- A hollow shaft that carries the wrist-bend drive along a robot's forearm, between an outer tube of Ø39 bore and a central bar of Ø15. All three turn independently.
- Datum: floor of the rear socket, forward positive. Both sockets have 48 internal spline teeth of module 0.6, for a Ø30 shaft.
- The rear socket's teeth run from 3 to 27; the front one's from 1015 to 1040, with its floor at 1043.
- Steady bearings can stand at 334 and 694: 30 x 37 x 4 outside the shaft, and 15 x 21 x 4 in rubber sleeves inside it.
- Torque 11 N m, 26 N m at peak; up to 4000 rpm.
- It is pushed in blind from behind.
- The everyday lathe takes only 300 mm. 150 a year.

At 1040 mm this shaft is too long for the everyday lathe, so it starts as precision tube of 42CrMo4. It is sawn, ground outside and splined at both ends.

Speed decides more than torque. A 30/24 tube held only at its ends whirls near 4300 rpm, hardly above the 4000 it runs at. The two steady bearings cut its free length to about a third. The outside is ground to 29.96 so that their rings slide on over the whole length, and the 24 bore takes the bar's sleeves.

The splines are 30 long, more than either socket needs. Behind each lies an 8 mm groove, Ø27, into which the hob runs. That is the weakest section, 1.5 thick, and 26 N m gives 18 MPa there.

Both ends have a 1.5 mm chamfer to find the socket blind. The length leaves 1.5 free at each floor, so heat cannot jam it.

The model, in build123d:

```python
"""J5 tube. z runs forward, and the floor of the rear socket lies at z = 86."""

import math
from typing import NamedTuple
from build123d import *

FOREARM_LENGTH = 1200
PLAY = 0.04  # on a diameter; it comes off the shaft


def polar(radius, angle):
    return radius * math.cos(math.radians(angle)), radius * math.sin(math.radians(angle))


def broken(points):
    """Corners (r, z) or (r, z, chamfer) of a closed profile, with the chamfers laid in."""
    out = []
    for before, (r, z, *edge), after in zip(points[-1:] + points[:-1], points, points[1:] + points[:1]):
        for other in (before, after) if edge else ():
            share = edge[0] / math.dist(other[:2], (r, z))
            out.append((round(r + (other[0] - r) * share, 4), round(z + (other[1] - z) * share, 4)))
        if not edge:
            out.append((r, z))
    return out


def turned(points, at=Location()):
    """The solid of a profile (r, z) about the frame's z."""
    return revolve(Face(Wire.make_polygon([(r, 0, z) for r, z in broken(points)])), Axis.Z, mode=Mode.PRIVATE).solid().moved(at)


def contour(plane, *runs):
    """A closed wire of runs that follow each other: two points are a line, three an arc, more a spline."""
    make = lambda p: Edge.make_line(*p) if len(p) == 2 else Edge.make_three_point_arc(*p) if len(p) == 3 else Edge.make_spline([Vector(q) for q in p], parameters=list(range(len(p))))
    return plane * Wire([make(run) for run in runs])


ARM_REAR = -175
J4_FACE = 926


def ring(inner, outer, low, high):
    return turned([(inner, low), (outer, low), (outer, high), (inner, high)])


BACKLASH = 0.15


def flank(module, teeth, count=5, backlash=BACKLASH):
    """Points (radius, half angle) up an involute tooth, from its root or base circle to its tip."""
    pitch = module * teeth / 2
    base, involute = pitch * math.cos(math.radians(20)), lambda a: math.tan(a) - a
    low = max(base, pitch - 1.25 * module)
    radii = [low + (pitch + module - low) * k / (count - 1) for k in range(count)]
    return [(r, math.degrees((math.pi * module / 2 - backlash) / (2 * pitch) + involute(math.radians(20)) - involute(math.acos(min(1, base / r))))) for r in radii]


def spur_outline(module, teeth, backlash=BACKLASH):
    """One tooth is centred on +x."""
    side, root, runs = flank(module, teeth, 3, backlash), module * (teeth / 2 - 1.25), []
    for k in range(teeth):
        middle, step = 360 * k / teeth, 360 / teeth
        rise, fall = [polar(r, middle - a) for r, a in side], [polar(r, middle + a) for r, a in side[::-1]]
        gap = [polar(root, middle + side[0][1]), polar(root, middle + step - side[0][1])] if side[0][0] > root + 0.01 else []
        floor = [fall[-1], *gap, polar(side[0][0], middle + step - side[0][1])]
        runs += [rise, [rise[-1], fall[0]], fall, *map(list, zip(floor, floor[1:]))]
    return Face(contour(Plane.XY, *runs))


SPLINE_MODULE = 0.6
RUN_OUT = 8


def spline_teeth(d):
    return round(d / SPLINE_MODULE) - 2


def run_out(d, low):
    """The groove into which the hob runs."""
    return round(d / 2 - 2.25 * SPLINE_MODULE - 0.15, 1), low, low + RUN_OUT


def cut_spline(d, low, high):
    with BuildSketch(Plane.XY.offset(low)) as sketch:
        Circle(d)
        add(spur_outline(SPLINE_MODULE, spline_teeth(d), PLAY), mode=Mode.SUBTRACT)
    extrude(sketch.sketch, amount=high - low, mode=Mode.SUBTRACT)


DRIVE_D, END_FLOAT = {4: 45, 5: 30, 6: 15}, 1.5  # the long shafts, and the room at each of their ends
J4_SOCKET = (97, 134)  # floor and mouth, in the J4 reducer's frame


class Turning(NamedTuple):
    """Profiles (r, z) or (r, z, chamfer), both with z rising; grooves are (floor radius, z from, z to)."""

    outside: list
    inside: list = []
    grooves: list = []
    inner_grooves: list = []

    def outline(self):
        z0, z1 = self.outside[0][1], self.outside[-1][1]
        inside = self.inside or [(0, z0), (0, z1)]
        return [*self.outside, *inside[::-1]]


def steps(z, *runs, edge=0.5):
    """A stepped profile from z, of (diameter, to z) runs; a diameter of 0 is solid. Both ends are chamfered, and a step between two fits is a taper."""
    points = []
    for d, end in runs:
        taper = 1 if points and abs(d / 2 - points[-1][0]) < 0.025 else 0
        points += [(d / 2, z + taper), (d / 2, end)]
        z = end
    return [(*p, min(edge, abs(points[k][1] - points[1 if k == 0 else -2][1]) / 3)) if k in (0, len(points) - 1) and p[0] else p for k, p in enumerate(points)]


def turn(piece):
    add(turned(piece.outline()))
    for floor, low, high in piece.grooves:
        add(ring(floor, 200, low, high), mode=Mode.SUBTRACT)
    for floor, low, high in piece.inner_grooves:
        add(ring(0, floor, low, high), mode=Mode.SUBTRACT)


SOCKETS = {4: (90, 122), 5: (86, 113), 6: (28, 50)}  # floor and mouth of their splined holes; they differ in depth, so that the shafts engage one after another
J5_SOCKET, J6_SHAFT_END = -246, -226  # the floor of the one and the end of the other, from the wrist centre
DRIVE_BORES, SPLINE_LONG, SPLINE_POINT = {4: 39, 5: 24, 6: 0}, {4: 38, 5: 30, 6: 24}, 1.5
DRIVE_ENDS = {axis: (SOCKETS[axis][0] + END_FLOAT, front - ARM_REAR - END_FLOAT) for axis, front in ((4, J4_FACE - J4_SOCKET[0]), (5, FOREARM_LENGTH + J5_SOCKET), (6, FOREARM_LENGTH + J6_SHAFT_END))}


def drive_turning(axis):
    d, (low, high), long = DRIVE_D[axis], DRIVE_ENDS[axis], SPLINE_LONG[axis]
    return Turning(steps(low, (d - PLAY * (axis > 4), high), edge=SPLINE_POINT), [(DRIVE_BORES[axis] / 2, z) for z in (low, high)], [run_out(d, low + long), run_out(d, high - long - RUN_OUT)])


axis = 5

low, high = DRIVE_ENDS[axis]
with BuildPart() as part:
    turn(drive_turning(axis))
    for z in (low, high - SPLINE_LONG[axis]):
        cut_spline(DRIVE_D[axis], z, z + SPLINE_LONG[axis])

result = part.part
```
